A bush is needed that stops an air cylinder's rod from turning while it slides up to 500 mm/s. The rod is 11.95 mm in diameter and 9.9 mm across two flats. It may roll at most 1° each way and brings 0.25 N m.

The bush presses into a 16 mm seat, 8 mm deep, in an aluminium cover, against a shoulder with a 12.4 mm hole. Measured from the bush's open face, a 2 mm key pin begins 2 mm in and runs on past the shoulder; its centre is 8 mm from the axis, square to the flats. Ahead of the pin, the peg of a rubber seal, 1.9 mm thick and 1.5 mm long, must enter the same keyway. Grease is applied once, at assembly. Yearly need: 20,000.

A two-flat hole is slow to cut but easy to press, and 20,000 a year pays for the tools. So the guide is sintered bronze, sized and filled with oil, which keeps it lubricated after the first grease has gone.

It is 16.04 mm across for a press fit. The hole is sized 10.0 mm across flats, and the fit closes it by about 0.03 mm, leaving 0.07 mm of play. The rod's flats reach 3.35 mm from centre, so it can roll 0.035 / 3.35 rad, or 0.6°. At 0.25 N m each contact edge carries 37 N, spread over the full 8 mm.

The 2.1 mm keyway lies over a flat, where the wall is thickest, and still leaves about 1.95 mm of metal. It runs right through, so it takes both pin and peg and presses straight. The leading end has a 0.5 mm lead-in with a 0.2 mm land at its foot for the punch's rim.

The part in CadQuery (millimetres):

```python
"""Guide. Oil-filled, keyed bush whose two-flat hole keeps the rods from turning. Origin: middle of the face that backs the seal."""

import cadquery as cq

ROD = 12
SPANNER = 10
GUIDE_SEAT_D = 16
GUIDE_D = GUIDE_SEAT_D + 0.04  # press fit, as sized
GUIDE_L = 8
GUIDE_LEAD = 0.5
GUIDE_LAND = 0.2  # flat at the foot of the lead-in, for the punch's rim
GUIDE_HOLE_D = ROD + 0.05
GUIDE_AF = SPANNER  # the press fit closes the hole by 0.03; the rod can then roll 0.6 degrees each way
KEY_D = 2  # ISO 8752 spring pin, half in the cover and half in the guide
KEY_SPOT = (0, GUIDE_SEAT_D / 2)  # over a flat, where the guide is thickest
KEYWAY_D = KEY_D + 0.1


def two_flat_section(d, across_flats):
    return cq.Sketch().circle(d / 2).rect(2 * d, across_flats, mode="i")


rim = GUIDE_L - GUIDE_LEAD
guide = (
    cq.Workplane("XY")
    .polyline([(0, 0), (GUIDE_D / 2, 0), (GUIDE_D / 2, rim), (GUIDE_D / 2 - GUIDE_LAND, rim),
               (GUIDE_D / 2 - GUIDE_LAND - GUIDE_LEAD, GUIDE_L), (0, GUIDE_L)])
    .close()
    .revolve(360, (0, 0, 0), (0, 1, 0))
)
hole = cq.Workplane("XZ").placeSketch(two_flat_section(GUIDE_HOLE_D, GUIDE_AF)).extrude(-GUIDE_L)
keyway = cq.Workplane("XZ").moveTo(*KEY_SPOT).circle(KEYWAY_D / 2).extrude(-GUIDE_L)

result = guide.cut(hole).cut(keyway)
```
